A strapped-on battery must not slide about on a racing quadcopter's deck, nor be dented by it. Design the layer that goes between them.

The deck is flat and smooth. Measured from the craft's centre, x forward, the strap comes up through slots whose near edges are at x = 12.3 and x = -27 mm, and the webbing needs to move freely. Between them the deck is 38.7 mm wide at its narrowest. It has some windows in the middle. Two countersunk M3 screws hold it at x = -19 mm, 22 mm to either side of the centre line; their countersinks are 6.8 mm across, and the screws go in after the layer is on.

The pack weighs 220 g and sees 10 g in hard turns and knocks. The layer should stay on the deck when the pack is changed, many times a day, in dust and damp. Keep it light. We need 400 a year and don't want to pay for a tool.

Friction does the work here, so the pad is rubber, laser cut from 2 mm sheet, with no tool to pay for. It is stuck to the deck with double-sided tape and stays there when the pack comes off.

It measures 31 x 36 mm, nearly the full width of the deck, and is centred at x = -5.5. That leaves 2.3 mm to the front strap slot and 6 mm to the rear one, so the webbing doesn't catch its edge. The corners are rounded by 2.5 mm, as a sharp corner lifts first.

The deck's screws set the width. At 38.5 mm the pad's rear corners would reach 0.6 mm over the two countersinks, where the heads would catch and lift the rubber as they are driven. At 36 mm there is 0.6 mm clear on each side.

At 10 g the pack presses with 22 N. Spread over about 1,000 mm² that is 0.02 MPa, so the sheet hardly flattens and keeps the pack off the deck.

A three-bladed figure is cut out of the middle. The blade that points to the rear stops almost 3 mm short of the edge, so the pad stays in one piece.

The model, in CadQuery:

```python
"""Battery pad, drawn about its own centre, which lies at x = -5.5 on the craft; z = 0 is its underside, on the deck."""

import cadquery as cq

PAD_X, PAD_L, PAD_W, PAD_T, PAD_R = -5.5, 31, 36, 2, 2.5  # the rear corners stay 0.6 clear of the deck's countersinks
PAD_STAR_X, PAD_STAR_L, PAD_STAR_W = -2.5, 14.5, 4.2

blade = (
    cq.Workplane("XY")
    .polyline([(0, 0), (2, -PAD_STAR_W / 3), (PAD_STAR_L + 3, 0), (3, 2 * PAD_STAR_W / 3)])
    .close()
    .extrude(PAD_T)
    .edges("|Z")
    .edges(">X")
    .fillet(0.3)
)
star = cq.Workplane("XY").circle(PAD_STAR_W / 2).extrude(PAD_T)
for angle in (60, 180, 300):
    star = star.union(blade.rotate((0, 0, 0), (0, 0, 1), angle))

pad = (
    cq.Workplane("XY")
    .rect(PAD_L, PAD_W)
    .extrude(PAD_T)
    .edges("|Z")
    .fillet(PAD_R)
    .cut(star.translate((PAD_STAR_X - PAD_X, 0, 0)))
)

result = pad
```
